The upper body of a humanoid robot tilts on a gimbal at the top of a tubular spine. This part joins tube and gimbal. Distances are below the gimbal pin's axis.

- Gimbal pin: 10 mm, lying sideways. The gimbal's frame leaves 22.2 mm between its cheeks along the pin.
- The frame tilts ±15° on the pin and sweeps down to 16 mm.
- Tube: 36 mm outside, end at 43 mm, bored 31.05 mm for a depth of 30 mm. A 6 mm cross pin, parallel to the gimbal pin, goes through at 58 mm.
- A surrounding socket of 55 mm bore reaches down to 18 mm and tilts ±15° both ways, also at once. From 9 mm upward it narrows to two flats, 47.5 mm apart fore and aft.
- Loads at the gimbal pin: 2.4 kN downward, 0.95 kN sideways, 107 N m of twist.
- Keep it light.
- 20 a year.

Everything here is round about one axis, so it is turned from 7075 bar and the cross holes are made in a jig. A 22 mm shank fits between the gimbal's cheeks and takes the 10 mm pin as a press fit. The downward load presses on the pin's hole with only 2,400 / (10 × 22) = 11 MPa, but the twist presses on the hole's sides, which are only 2 × √(11² − 5²) = 19.6 mm long in the round shank. It adds 6 × 107,000 / (10 × 19.6²) = 167 MPa at their ends, which 7075 stands.

Below, a 31 mm spigot is bonded 29 mm deep into the tube. The side load bends it with 0.95 kN × 43 mm = 41 N m, about 15 MPa. The twist asks 2.4 MPa of the bond, and the cross pin backs it up. A 34 mm shoulder stops on the tube's end.

Round the shoulder the body swells to a 40 mm ball. I cut that flat 16 mm below the gimbal pin, because the tilting frame would strike a full ball. A 42 mm ball would also foul the socket: at 15° both ways at once its upper edge would run about 0.25 mm into the socket's flats. At 40 mm there is a gap of 0.6 mm. A 16 mm bore from below takes out about 26 g.

The part in build123d (millimetres):

```python
"""Spine head. Heights (z) run up from the hip axis; the gimbal pin lies along y at z = 426."""

import functools
import math
from build123d import *

CHEST_RISE = 439  # underside of the chest above the hip axis
WAIST_PIVOT = -13
PRESS = 0.03
BALL_D = 40  # 42 would strike the socket's flats when it tilts fully both ways at once
SPINE_CUP_D = 66
SPINE_BALLS, SPINE_TUBE = (190, 408), (212, 383)
SPIGOT = (31, 20)
SPINE_BORE, SPINE_BORE_TOP = 16, 400  # the bore from below: its diameter, and the height at which it ends
SPINE_LAPS, SPINE_SHOULDER = (60, 30), 34  # depth of the bores at the tube's lower and upper end; this part sits in the upper one, and carries up to 41 N m of bending there; the tube stops on the shoulder's diameter
SPINE_PIN = (6, 35)
SPINE_PINS = (158, 232, 368)
GIMBAL_PIN = 10
ADD = Mode.ADD
CUT = Mode.SUBTRACT
SKETCH_PLANE = {"x": Plane.YZ, "y": Plane.XZ, "z": Plane.XY}
AXIS = {"x": Vector(1, 0, 0), "y": Vector(0, 1, 0), "z": Vector(0, 0, 1)}
piece = functools.cache


def grid(us, vs):
    return [(u, v) for u in us for v in vs]


def both(size):
    return -size, size


def point(axis, place, level):
    """The point at `place` in the sketch plane across `axis`, at that coordinate along it."""
    return SKETCH_PLANE[axis].from_local_coords(place) + AXIS[axis] * level


def closed(runs):
    """A face from runs of one point (a corner) or three (an arc), joined by straight lines."""
    edges = []
    for run, following in zip(runs, runs[1:] + runs[:1]):
        if len(run) == 3:
            edges.append(Edge.make_three_point_arc(*run))
        if (following[0] - run[-1]).length > 1e-6:
            edges.append(Edge.make_line(run[-1], following[0]))
    return Face(Wire(edges))


def outline(*corners):
    """A polygon. A third number rounds that corner, or chamfers it if negative."""
    points, runs = [Vector(c[0], c[1]) for c in corners], []
    for k, corner in enumerate(corners):
        here, r = points[k], corner[2] if len(corner) > 2 else 0
        back, on = (points[k - 1] - here).normalized(), (points[(k + 1) % len(points)] - here).normalized()
        half = math.radians(back.get_angle(on)) / 2
        if r > 0:
            reach = r / math.tan(half)
            runs.append([here + back * reach, here + (back + on).normalized() * (r / math.sin(half) - r), here + on * reach])
        else:
            runs += [[here - back * r], [here - on * r]] if r else [[here]]
    return closed(runs)


def turn(*profile, axis="z", at=((0, 0),), mode=ADD):
    """Revolves a profile of (radius, coordinate along the axis) about each of the places."""
    section = profile[0] if isinstance(profile[0], Face) else outline(*profile)
    for place in at:
        origin, radial = point(axis, place, 0), SKETCH_PLANE[axis].x_dir
        revolve(Plane(origin, x_dir=radial, z_dir=radial.cross(AXIS[axis])).location * section, Axis(origin, AXIS[axis]), mode=mode)


def ring(bore, d, span, axis="z", at=((0, 0),), mode=ADD):
    turn((bore / 2, span[0]), (d / 2, span[0]), (d / 2, span[1]), (bore / 2, span[1]), axis=axis, at=at, mode=mode)


def holes(axis, places, d, span):
    ring(0, d, span, axis, places, CUT)


def ball(d, centre=(0, 0, 0), mode=ADD):
    with Locations(centre):
        Sphere(d / 2, mode=mode)


GIMBAL_Z = CHEST_RISE + WAIST_PIVOT


def spine_pin_holes(levels):
    holes("y", grid([0], levels), SPINE_PIN[0], both(SPINE_CUP_D / 2))


@piece
def make_spine_head():
    spigot, stop, end, top = SPIGOT[0] / 2, SPINE_TUBE[1], SPINE_TUBE[1] - SPINE_LAPS[1] + 1, SPINE_BALLS[1] + 2
    with BuildPart() as head:
        ball(BALL_D, (0, 0, SPINE_BALLS[1]))
        ring(0, 2 * BALL_D, (top, top + BALL_D), mode=CUT)
        turn((0, end), (spigot, end, -1), (spigot, stop), (SPINE_SHOULDER / 2, stop), (SPINE_SHOULDER / 2, top), (11, top), (11, GIMBAL_Z + 9, -1), (0, GIMBAL_Z + 9))
        holes("z", [(0, 0)], SPINE_BORE, (end, SPINE_BORE_TOP))
        holes("y", [(0, GIMBAL_Z)], GIMBAL_PIN - PRESS, both(11))
        spine_pin_holes(SPINE_PINS[2:])
    return head.part


result = make_spine_head()
```
